A serving robot's upper body stands on one square steel tube, 30 x 30 x 2 mm, and this part joins the tube's lower end to a 3 mm steel deck. Measured from the tube's axis, the deck has four 9 mm holes on a 90 mm square, reached only from below, and a connector's nut begins 68 mm behind. If somebody leans on the tray with 300 N, the tube brings down a bending moment of 142 N m, fore and aft. Another plate is welded to the tube's top, and the whole is coated after welding. The yearly need is 60.

S235 plate welds readily to the steel tube. A laser cuts the outline and the middle hole, and the four tapped holes are drilled. The foot is 120 mm square with 6 mm corners. That puts 15 mm of plate outside each screw and stays 8 mm short of the connector.

The screws come from below, so the foot itself has to hold the threads. At 7.94 mm thick it gives M8 about one diameter of thread. The moment pulls on two screws with 142 / 0.09 / 2 = 790 N each.

Between tube face and screw line the plate bends over 30 mm: 1,580 N x 30 / 1,261 mm³ = 38 MPa, so the thread and not the bending sets the thickness. A 14 mm hole in the middle vents the tube during welding and coating.

The part in FreeCAD (millimetres):

```python
"""Mast foot."""

import FreeCAD as App
import Part
from FreeCAD import Vector

BAR = 7.94
SIDES = (1, -1)  # left, right
FOOT = 120
FOOT_PITCH = 90
VENT_D = 14


def grid(pitch, x=0, y=0):
    """The four corners of a hole pattern."""
    a, b = pitch if isinstance(pitch, tuple) else (pitch, pitch)
    return [(x + i * a / 2, y + j * b / 2) for i in SIDES for j in SIDES]


size = (FOOT, FOOT)
thickness = BAR
pitch = FOOT_PITCH
hole = 8
middle = VENT_D

plate = Part.makeBox(*size, thickness, Vector(-size[0] / 2, -size[1] / 2, 0))
corners = [
    e
    for e in plate.Edges
    if abs(e.Vertexes[0].Z - e.Vertexes[1].Z) > thickness / 2
]
plate = plate.makeFillet(6, corners)

holes = [Part.makeCylinder(hole / 2, thickness, Vector(x, y, 0)) for x, y in grid(pitch)]
if middle:
    holes.append(Part.makeCylinder(middle / 2, thickness))

result = plate.cut(holes)
Part.show(result)
```
